Design the lowest of three upper serving trays for a restaurant robot. Staff load it from the front and sides and wipe it many times a day.

Datum: robot's centre, x left, y rear; z = 0 under the tray.

- Food and dishes: 10 kg, on a clear area of at least 300 × 380 mm.
- Side posts leave 340 mm between them. A centre post's front face is at y 271.
- Four steel ledges support it at z 0, reaching inwards to x ±144. Each has a 6 mm slot, open to the front, that ends under (±155, −205.7) or (±155, 260). The tray slides back into these slots and is secured from below.
- Nothing may stand up inside the tray or catch a cloth.
- Guests brush past its front corners.
- 200 a year, no press tools.

A folded pan gives stiffness, a rim against sliding plates and a smooth floor from one blank. It measures 338 × 540 mm, which leaves 1 mm to the posts on each side, and its rim is 16 mm high.

The supports are 466 mm apart. With 100 N spread between them, the bending moment is about 5.8 N·m and the rims see roughly 31 MPa. So 1.2 mm S355 is ample and keeps the tray light.

The front corners are rounded to 25 mm for passing guests. Without a press tool, I let tabs of the side rims wrap round the corners: they are rolled first, then the rims are folded and the seams welded shut. Only the upright seams beside the front rim are 0.3 mm wide. Under each rolled tab 1.7 mm stands open to the floor's edge. The rear corners stay square, with a 1.2 mm gap beside the rear rim and a 2.4 mm notch at its foot. These wider gaps must be TIG-welded with filler rod over a copper backing bar, and all seams ground flush inside so that no cloth catches.

Four 4 mm holes take M4 studs pressed in flush from above. They slide into the ledges' slots and get nuts from below, so the floor has no screw heads.

CAD program (build123d, mm):

```python
"""Lower tray."""

import math
from build123d import *

SKIN = 1.2
GAUGE = 2
PLATE = 3
SEAM = 0.3  # root gap between the front rim and the rolled tabs
SILL_Z = 385
TRAY_W, TRAY_L, TRAY_H, TRAY_CORNER = 338, 540, 16, 25
TRAY_RIM_ZS = (601, 829, 1035)
TRAY_SHEETS = (SKIN, SKIN, GAUGE)  # the top tray overhangs its legs most
STUD_X = 155
LEDGE_ZS = [z - TRAY_H - PLATE / 2 for z in TRAY_RIM_ZS]
LEG_Y, LEG_LEAN, LEG_RISE = -258, 14.5, 150
SWEEP_R, SWEEP_ANGLE, SWEEP_STRAIGHT, ARCH_R = 1600, 15, 60, 220
ARCH_ANGLE = 90 - LEG_LEAN - SWEEP_ANGLE
POST_Y = 260
Z = Vector(0, 0, 1)


def sin(angle):
    return math.sin(math.radians(angle))


def cos(angle):
    return math.cos(math.radians(angle))


def folded(plane, points, thickness, radius=None):
    """The section of a folded sheet through its mid-line points."""
    with BuildSketch() as section:
        with BuildLine():
            FilletPolyline(*points, radius=(radius or thickness) + thickness / 2)
        trace(line_width=thickness)
    return plane * section.sketch


def flange(start, end, up, height, thickness, radius=None):
    """Folds a square flange on the right-hand edge start-end of a sheet; its back lies radius + thickness further out."""
    start, along = Vector(start), Vector(end) - Vector(start)
    radius, outward = radius or thickness, along.normalized().cross(up)
    middle = radius + thickness / 2
    plane = Plane(origin=start, x_dir=outward, z_dir=outward.cross(up))
    section = folded(plane, [(-1, thickness / 2), (middle, thickness / 2), (middle, height)], thickness, radius)
    extrude(section, amount=along.length, dir=along.normalized())


def pierce(points, diameter, depth, plane=Plane.XY):
    """Holes from a plane along its normal; a negative depth goes against it."""
    with BuildSketch() as holes:
        with Locations(*points):
            Circle(diameter / 2)
    extrude(plane * holes.sketch, amount=depth, dir=plane.z_dir, mode=Mode.SUBTRACT)


def arch_points():
    """Centre line (y, z) of the leg: its foot, then the ends of each straight and arc."""
    y, z, angle = LEG_Y, SILL_Z, LEG_LEAN
    points = [(y, z)]
    for straight, radius, turn in ((LEG_RISE, SWEEP_R, SWEEP_ANGLE), (SWEEP_STRAIGHT, ARCH_R, ARCH_ANGLE)):
        y, z = y + straight * sin(angle), z + straight * cos(angle)
        points.append((y, z))
        y, z = y + radius * (cos(angle) - cos(angle + turn)), z + radius * (sin(angle + turn) - sin(angle))
        points.append((y, z))
        angle += turn
    return points


def leg_y(z):
    """Where the leg's centre line crosses a height within one of its two arcs."""
    points = arch_points()
    (y0, z0), radius, angle = (points[1], SWEEP_R, LEG_LEAN) if z < points[2][1] else (points[3], ARCH_R, LEG_LEAN + SWEEP_ANGLE)
    return y0 + radius * (cos(angle) - math.sqrt(1 - (sin(angle) + (z - z0) / radius) ** 2))


def tray(front, corner, sheet):
    """A folded pan. Tabs of the side rims wrap round the front corners."""
    # The corner seams are drawn as folded, without the welds that close them
    bend = 2 * sheet
    x, rear = TRAY_W / 2, TRAY_L / 2
    step = corner or bend
    with BuildPart() as pan:
        with BuildSketch() as floor:
            with Locations((0, front + bend)):
                Rectangle(TRAY_W - 2 * bend, rear - front - 2 * bend, align=(Align.CENTER, Align.MIN))
            if corner:
                fillet(floor.vertices().group_by(Axis.Y)[0], corner - bend)
        extrude(amount=sheet)
        flange((x - bend, front + step, 0), (x - bend, rear - bend, 0), Z, TRAY_H, sheet)
        flange((x - bend, rear - bend, 0), (0, rear - bend, 0), Z, TRAY_H, sheet)
        flange((0, front + bend, 0), (x - step - SEAM, front + bend, 0), Z, TRAY_H, sheet)
        with BuildSketch(Plane.XY.offset(bend)):
            with Locations((x, rear), *([] if corner else [(x, front + bend)])):
                Rectangle(sheet, bend, align=Align.MAX)
        extrude(amount=TRAY_H - bend)
        if corner:
            with BuildSketch(Plane.XY.offset(bend)):
                with Locations((x - corner, front + corner)):
                    Circle(corner)
                    Circle(corner - sheet, mode=Mode.SUBTRACT)
                    Rectangle(corner, corner, align=(Align.MIN, Align.MAX), mode=Mode.INTERSECT)
            extrude(amount=TRAY_H - bend)
        split(bisect_by=Plane.YZ, keep=Keep.TOP)
        mirror(about=Plane.YZ)
    return pan.part


def tray_studs(level):
    return [(x, y) for x in (STUD_X, -STUD_X) for y in (leg_y(LEDGE_ZS[level]), POST_Y)]


level = 0

with BuildPart() as pan:
    add(tray(-TRAY_L / 2, TRAY_CORNER, TRAY_SHEETS[level]))
    pierce(tray_studs(level), 4, TRAY_SHEETS[level])

result = pan.part
```
